Cover for a quadcopter's flight controller. Datum: centre of the case's underside, nose at +y.

The base is 40 x 53 mm with its rim at z 4.5. The board's top is at z 6.1. The board has 2.4 mm holes on a 30.5 mm square, over 1.8 mm pilot holes in the base, and must be held down. It measures 36.6 x 49.6 mm, and tongues carry its signal sockets out into the walls, to 0.1 mm short of their outer faces: 32.4 mm wide at the front about x 0, 10.4 mm at the rear and 12.4 mm on the left, each of these two centred on its socket.

These must stay reachable with the case closed:

- 4.25 mm high signal sockets in the walls: front at x -11, 0 and 11; rear at x 11; left at y -3. Fingers need 2 mm above them for the latches.
- USB Type-C, right wall, y 6.5.
- Servo pins, rear wall, x -3, 10.2 mm wide, up to z 13.7.
- 6 mm button at (7.2, -10.8); 3 mm light pipe at (-10.2, -11.2).

The barometer inside needs air. A deck lies at z 23.5. Handling loads only, dry hall, 20 a year.

The sockets already stand in the walls when the lid goes on, so every port is open downward and the lid drops straight over them. The signal ports reach z 12.35, which gives the latches their 2 mm. The servo opening runs up to the roof's underside at z 14.1.

At 20 lids a year, powder printing in PA12 is the simple way, as it needs no tool. Walls and roof are 1.4 mm, and the top is at z 15.5, well below the deck.

Four pillars inside press the board onto the base. Tapping screws, 2.2 x 9.5 mm, go in from above through lid and board into the base's pilots. Their heads sit at z 9.6 in 4.7 mm wells, so one set of screws closes the case and clamps the board too.

The lid's rim stops at z 5, 0.5 mm clear of the base, while the pillars meet the board at z 6.1. A 1.6 mm board may be 0.16 mm thin and the print 0.2 mm out, so a rim at z 4.5 could seat first and leave the board 0.36 mm loose. With the gap, at least 0.14 mm stays open under the rim, and the screws always pull on the board.

The roof has a 6.8 mm hole for the button, 3.3 mm for the light pipe and a 2 mm vent for the barometer.

CAD program (build123d, mm):

```python
"""Controller lid. Its origin is the centre of the case's underside. The ports are open downward, so that it drops over the sockets."""

from build123d import *

CASE = (40, 53, 15.5)
CASE_WALL = 1.4
CASE_SPLIT = 4.5
RIM_GAP = 0.5  # keeps the rim off the base, so that the pillars always clamp the board
CASE_CORNER = 2.5
CASE_SEAT = 9.6
FLIGHT_BOARD, FLIGHT_HOLES, FLIGHT_HOLE = (36.6, 49.6, 1.6), 30.5, 2.4  # 30.5 mm controller pattern
FLIGHT_TOP = CASE_SPLIT + FLIGHT_BOARD[2]
PIN_PITCH = 2.54
HEADER_X = -3
GH_SOCKET = (8.25, 4.1, 4.25)
PORT_PLAY = 1
LATCH_ROOM = 2
GH_PORT = 11
GH_Y = 23.7
FLIGHT_SOCKETS = ((11, -GH_Y, 180), (11, GH_Y, 0), (0, GH_Y, 0), (-11, GH_Y, 0))  # receiver, supply, radio, computer
SIDE_PORT, USB_Y, USB_PORT_H, GNSS_Y = 13, 6.5, 7, -3  # USB Type-C on the right, JST GH of six ways on the left
BUTTON_AT = (7.2, -10.8)
BUTTON_CAP = 6
LAMP_AT = (-10.2, -11.2)
LIGHT_PIPE = (3, 8)


def grid(across, along, y=0):
    return [(i * across / 2, y + j * along / 2) for i in (-1, 1) for j in (-1, 1)]


ON_FLOOR = (Align.CENTER, Align.CENTER, Align.MIN)
HANGING = (Align.CENTER, Align.CENTER, Align.MAX)
CASE_SCREWS = grid(FLIGHT_HOLES, FLIGHT_HOLES)
GH_PORTS = (((FLIGHT_SOCKETS[0][0], -CASE[1] / 2), GH_PORT, 180), ((0, CASE[1] / 2), 3 * GH_PORT, 0), ((-CASE[0] / 2, GNSS_Y), SIDE_PORT, 90))

roof = CASE[2] - CASE_WALL
with BuildPart() as lid:
    with BuildSketch(Plane.XY.offset(CASE_SPLIT + RIM_GAP)):
        RectangleRounded(CASE[0], CASE[1], CASE_CORNER)
    extrude(amount=CASE[2] - CASE_SPLIT - RIM_GAP)
    chamfer(lid.edges().group_by(Axis.Z)[-1], 0.8)
    with BuildSketch():
        RectangleRounded(CASE[0] - 2 * CASE_WALL, CASE[1] - 2 * CASE_WALL, CASE_CORNER - CASE_WALL)
        with Locations((HEADER_X, -CASE[1] / 2)):
            Rectangle(4 * PIN_PITCH + PORT_PLAY, 4)
    extrude(amount=roof, mode=Mode.SUBTRACT)
    with BuildSketch():
        for middle, width, turn in GH_PORTS:
            with Locations(middle):
                Rectangle(width, 4, rotation=turn)
    extrude(amount=FLIGHT_TOP + GH_SOCKET[2] + LATCH_ROOM, mode=Mode.SUBTRACT)
    with Locations((CASE[0] / 2, USB_Y, CASE_SPLIT)):
        Box(4, SIDE_PORT, USB_PORT_H, align=ON_FLOOR, mode=Mode.SUBTRACT)
    # Pillars that hold the board down, with the screws' heads sunk in them
    with Locations(*[(x, y, CASE_SEAT) for x, y in CASE_SCREWS]):
        Cone(2.4, 3.6, CASE_SEAT - FLIGHT_TOP, align=HANGING)
        Cylinder(3.6, roof - CASE_SEAT, align=ON_FLOOR)
        Cylinder(2.35, CASE[2], align=ON_FLOOR, mode=Mode.SUBTRACT)
        Cylinder(FLIGHT_HOLE / 2, CASE_SEAT, align=HANGING, mode=Mode.SUBTRACT)
    # Arming button, status lamp, and the barometer's vent
    for spot, hole in ((BUTTON_AT, BUTTON_CAP + 0.8), (LAMP_AT, LIGHT_PIPE[0] + 0.3), ((0, 0), 2)):
        with Locations((*spot, CASE[2])):
            Hole(hole / 2, CASE_WALL)

result = lid.part
```
